The elbow half of a robot arm's hollow side; a belt to the elbow runs inside. Origin: elbow axis at the arm's mid-plane; y outward, "down" toward the shoulder.
- Bearing 5 × 14 × 5, inner face y 55.5, cap outside, held by M3 at x ±11; 200 N.
- Belt wheel, 86 across, y 38 to 51.
- Two idler blocks, x ±3 to ±26, 52 to 64 down, slide on a face at y 57. Lower edge: tongue 2 deep, 3 thick. Travel 2.5 inward, 6.5 outward; the belt pushes each outward with 60 N. Lock-screw threads: x ±10, 39 down.
- Tension must be set with the arm assembled.
- Round cover: 95.8 across, y 60.5 to 65, three M3 on radius 43, one straight up.
- Waist, 70 wide: M3 threads in the arm's core (face y 35.5) at x ±29, 74 and 86 down. The shoulder half reaches under this one there, up to y 57. The seams are arcs of radius 74: below y 57 about the elbow axis, above it about the shoulder axis, 160 down.
- Inner cover, y 35.5 to 37.5, its edge 4.7 inside the arm's outline.
- 20 yearly, white, dry rooms.

Tension has to be set with the arm closed, so the elbow's bearing can't sit in the round cover. It sits in a web beneath, 3.5 mm thick, that stays in place when the cover comes off. Three windows in the web show the belt wheel.

Each idler block runs on the track at y 57, with its tongue under a lip. A boss in each rim takes an M3 set screw, turned from outside, that pushes the block inward against the belt's 60 N. Slots 3.4 mm wide with 9 mm of travel let the lock screws follow and then clamp the blocks through the web.

The half is a tray with a 4 mm outer wall and a 5 mm rim, its outer edges rounded to 4. At the waist its edges lap 8 mm thick over the shoulder half, and four long screws draw both onto the core.

No motor heats it, so it is a PETG filament print, outer face on the bed, painted. The web then starts 4.5 mm above the bed, across the cover's 96 mm recess, so it is printed on supports. The bearing's seat is bored afterwards to 13.93 mm for a light press fit.

The model, in CadQuery:

```python
"""Belt side elbow, drawn from the shoulder axis: the elbow axis lies at z = 160, and "down" is -z."""

import math
import cadquery as cq

UPPER_ARM = 160
PLAY = 0.2  # a side, where one print slips into another
LEAD_IN = 0.5
GRIP = 0.07  # a steel shaft or ring pressed into a reamed or bored print
PIVOT_BEARING = (5, 14, 5)  # 605
DISC_R, WAIST, SIDE_IN, SIDE_OUT, SIDE_EDGE, RIM, SIDE_WALL = 65, 35, 35.5, 65, 4, 5, 4
WAIST_R = (WAIST**2 + (UPPER_ARM / 2) ** 2 - DISC_R**2) / (2 * (DISC_R - WAIST))
WALL_Y = SIDE_OUT - SIDE_WALL
SPLIT_R, LAP_Y, LAP_X, WAIST_SCREW_X, WAIST_SCREW_Z = 74, 57, 24, 29, 6
COVER_T = 2
COVER_INSET = 4.7
CAP_SCREW_X = 11
CAP_Y = 60.5
BOSS_R = 16
PIVOT_Y = CAP_Y - PIVOT_BEARING[2]
LID_R, LID_Y, LID_SCREW_R = 48, CAP_Y, 43
WEB_R, WEB_WINDOW, WEB_WINDOW_AZ = 52, (17, 32, 70), (30, 150, 270)  # under the lid a web carries the elbow's bearing; radii and arc of its windows
IDLER_Z = 102
SLIDER_H = 12
SLIDER_Y = 57
SLIDER_TIGHTEN, SLIDER_SLACKEN = 2.5, 6.5  # the first takes up 3 of belt, the second gives 6
LOCK = (10, 121)
TONGUE = (2, 3)
JACK_Y, JACK_X, JACK_L = 52.5, 32.5, 12  # set screws in the rim push the tensioners
BOTH = (1, -1)
SCREW_D, HEAD_D, HEAD_H = 3, 5.5, 3
HEAD_Y = SIDE_OUT - HEAD_H
SHORT = 4  # heat-set inserts
SHORT_SCREW_L = 6


def polar(r, az):
    return r * math.cos(math.radians(az)), r * math.sin(math.radians(az))


def inward(y, z=0):
    """A workplane in (x, z) at y, from which a positive extrusion runs towards -y."""
    return cq.Workplane("XZ", origin=(0, y, z))


def block(x, y, z):
    """A box between pairs of coordinates."""
    size = [abs(b - a) for a, b in (x, y, z)]
    return cq.Workplane("XY").box(*size).translate((sum(x) / 2, sum(y) / 2, sum(z) / 2))


def seat(d, mouth, floor):
    """A bore about the elbow axis with a lead-in at its mouth."""
    profile = [(0, mouth), (d / 2 + LEAD_IN, mouth), (d / 2, mouth - LEAD_IN), (d / 2, floor), (0, floor)]
    return cq.Workplane("XY", origin=(0, 0, UPPER_ARM)).polyline(profile).close().revolve(360, (0, 0, 0), (0, 1, 0))


def sector(r0, r1, middle, arc, y0, y1):
    """Part of a ring about the elbow axis."""
    start, end = middle - arc / 2, middle + arc / 2
    return (
        inward(y1, UPPER_ARM)
        .moveTo(*polar(r0, start))
        .threePointArc(polar(r0, middle), polar(r0, end))
        .lineTo(*polar(r1, end))
        .threePointArc(polar(r1, middle), polar(r1, start))
        .close()
        .extrude(y1 - y0)
    )


def figure_eight(inset, y0, y1):
    """The outline of a side: two discs and a waist."""
    r, middle = DISC_R - inset, UPPER_ARM / 2
    x, z = polar(r, math.degrees(math.atan2(middle, WAIST + WAIST_R)))
    return (
        inward(y1)
        .moveTo(-x, z)
        .threePointArc((0, -r), (x, z))
        .threePointArc((WAIST - inset, middle), (x, UPPER_ARM - z))
        .threePointArc((0, UPPER_ARM + r), (-x, UPPER_ARM - z))
        .threePointArc((inset - WAIST, middle), (-x, z))
        .close()
        .extrude(y1 - y0)
    )


def between_laps(inset, y0, y1):
    """The room inside a side, narrowed at the waist by the blocks that the screws pass through."""
    laps = (
        inward(y1, UPPER_ARM / 2)
        .pushPoints([(s * (LAP_X + WAIST / 2), 0) for s in BOTH])
        .rect(WAIST, 2 * (WAIST_SCREW_Z + 3.5))
        .extrude(y1 - y0)
        .edges("|Y")
        .fillet(3)
    )
    return figure_eight(inset, y0, y1).cut(laps)


def side_half():
    """The half of a side's tray about the elbow axis. The halves lap at the waist, where one reaches over the other on the outside."""
    gap = PLAY / 2
    under = (
        figure_eight(-1, 0, LAP_Y)
        .cut(inward(SIDE_OUT, UPPER_ARM).circle(SPLIT_R - gap).extrude(SIDE_OUT))
        .union(inward(SIDE_OUT + 1).circle(SPLIT_R + gap).extrude(SIDE_OUT + 1))
    )
    screws = [(a * WAIST_SCREW_X, b * WAIST_SCREW_Z) for a in BOTH for b in BOTH]
    return (
        figure_eight(0, SIDE_IN, SIDE_OUT)
        .faces(">Y")
        .edges()
        .fillet(SIDE_EDGE)
        .cut(between_laps(RIM, SIDE_IN, WALL_Y))
        .cut(between_laps(COVER_INSET - 2 * PLAY, SIDE_IN, SIDE_IN + COVER_T))
        .cut(under)
        .cut(inward(HEAD_Y, UPPER_ARM / 2).pushPoints(screws).circle(SCREW_D / 2 + PLAY).extrude(HEAD_Y - SIDE_IN))
        .cut(inward(SIDE_OUT, UPPER_ARM / 2).pushPoints(screws).circle(HEAD_D / 2 + 0.3).extrude(HEAD_H))
    )


def make_belt_side_elbow():
    """It carries the elbow's bearing itself, so that the belt is tightened and its tensioners are locked with the lid off."""
    edge = IDLER_Z - SLIDER_H / 2 - PLAY
    rail, lip = edge - TONGUE[0], SLIDER_Y - TONGUE[1] - PLAY
    lid_screws = [polar(LID_SCREW_R, az) for az in (90, 210, 330)]
    cap_screws = [(s * CAP_SCREW_X, 0) for s in BOTH]

    half = (
        side_half()
        .union(inward(WALL_Y, UPPER_ARM).circle(WEB_R).extrude(WALL_Y - SLIDER_Y))
        .union(inward(LID_Y, UPPER_ARM).pushPoints(lid_screws).circle(4.5).extrude(LID_Y - PIVOT_Y + 1))
    )

    # Track for the two tensioners, with a lip over their tongues, and a boss in each rim for its jack screw
    half = (
        half.union(block((-WAIST, WAIST), (SLIDER_Y, WALL_Y), (rail, LOCK[1])))
        .union(block((-LAP_X + 1, LAP_X - 1), (lip - 2.5, WALL_Y), (rail - 2.5, rail)))
        .union(block((-LAP_X + 1, LAP_X - 1), (lip - 2.5, lip), (rail, edge)))
    )
    for s in BOTH:
        half = half.union(block((s * JACK_X, s * (JACK_X + 4)), (JACK_Y - 4, WALL_Y), (IDLER_Z - 4, IDLER_Z + 4)))

    # Boss and bearing seat, under the seat of the lid
    half = (
        half.union(inward(WALL_Y, UPPER_ARM).circle(BOSS_R).extrude(WALL_Y - PIVOT_Y + 1))
        .cut(seat(2 * LID_R + PLAY, SIDE_OUT, LID_Y))
        .cut(seat(PIVOT_BEARING[1] - GRIP, CAP_Y, PIVOT_Y))
        .cut(inward(PIVOT_Y, UPPER_ARM).circle(PIVOT_BEARING[1] / 2 - 1.5).extrude(1))
    )

    for az in WEB_WINDOW_AZ:
        half = half.cut(sector(*WEB_WINDOW[:2], az, WEB_WINDOW[2], SLIDER_Y, LID_Y))

    # The travel of the tensioners' lock screws
    slot_x = LOCK[0] + (SLIDER_SLACKEN - SLIDER_TIGHTEN) / 2
    slot_w = SCREW_D + 2 * PLAY
    half = half.cut(
        inward(LID_Y, LOCK[1])
        .pushPoints([(s * slot_x, 0) for s in BOTH])
        .slot2D(SLIDER_SLACKEN + SLIDER_TIGHTEN + slot_w, slot_w)
        .extrude(LID_Y - SLIDER_Y)
    )

    for s in BOTH:
        half = half.cut(
            cq.Workplane("YZ", origin=(s * (JACK_X - 2), JACK_Y, IDLER_Z)).circle(2).extrude(s * (SHORT + 2))
        ).cut(
            cq.Workplane("YZ", origin=(s * JACK_X, JACK_Y, IDLER_Z)).circle(1.7).extrude(s * JACK_L)
        )

    # Holes for heat-set inserts, deep enough for the screws' tips
    return half.cut(
        inward(LID_Y, UPPER_ARM)
        .pushPoints(cap_screws + lid_screws)
        .circle((SCREW_D + 1) / 2)
        .extrude(SHORT_SCREW_L + 1 - (HEAD_Y - LID_Y))
    )


result = make_belt_side_elbow()
```
